A gift for business customers carries the customer's name on the front of a wooden-looking tray. Design the plate for it, in gold.

- The tray's front is flat, 210 mm wide and 27 mm high. Measure from its middle and lower edge.
- In the middle, a joint breaks the surface and should be covered: a slot 3.2 mm wide, from 9.4 to 17.6 mm up, with a finger that ends 0.5 mm below the surface.
- On the left is a finger cut-out. Its right-hand edge slopes from 37.25 mm left of the middle, 8 mm up, to 26.25 mm left at the top.
- At the right end, a corner joint shows beyond 102 mm and should stay uncovered.
- The name needs a clear area of at least 100 x 18 mm.
- The plate has no load, but fingers brush past it every day.
- 3,000 a year, in one season, each batch with its own name.

Thin metal looks right for a gift and stands up to fingers. I take 0.5 mm aluminium, 5052-H32, laser-cut and anodised gold. A flat outline needs no tool, and adhesive film holds it on.

A height of 22 mm leaves 2.5 mm of wall above and below. The right end stops at 102 mm, where the corner joint begins. The left end starts 36.5 mm left of the middle and slopes parallel to the cut-out, 30 degrees from upright, with an even gap of about 3.4 mm. That makes the lower edge 138.5 mm long and the upper about 126 mm, so the 100 x 18 mm name fits easily. The plate also covers the joint in the middle, and the sunk finger stays clear of it.

The upper left corner is rounded to 4 mm and the others to 0.5 mm, which takes off the sharp points.

CAD program (CadQuery, mm):

```python
"""Nameplate. Its left end runs parallel to the finger cut-out.

x = 0 is the middle of the tray's front; y = 0 is the plate's lower edge, 2.5 mm above the tray's.
"""

import cadquery as cq

MDF = 3
TRAY_W = 210
CUT_TOP = 51
CUT_BOTTOM = 29
CUT_DEPTH = 19
PLATE_T, PLATE_H, PLATE_LEFT = 0.5, 22, -36.5
PLATE_R, PLATE_CORNER_R = 4, 0.5

slant = PLATE_H * (CUT_TOP - CUT_BOTTOM) / 2 / CUT_DEPTH
right = TRAY_W / 2 - MDF
shoulder = (PLATE_LEFT + slant, PLATE_H, PLATE_T / 2)

result = (
    cq.Workplane("XY")
    .polyline([(PLATE_LEFT, 0), (right, 0), (right, PLATE_H), (PLATE_LEFT + slant, PLATE_H)])
    .close()
    .extrude(PLATE_T)
    .edges("|Z and (<Y or >X)")
    .fillet(PLATE_CORNER_R)
    .edges(cq.selectors.NearestToPointSelector(shoulder))
    .fillet(PLATE_R)
)
```
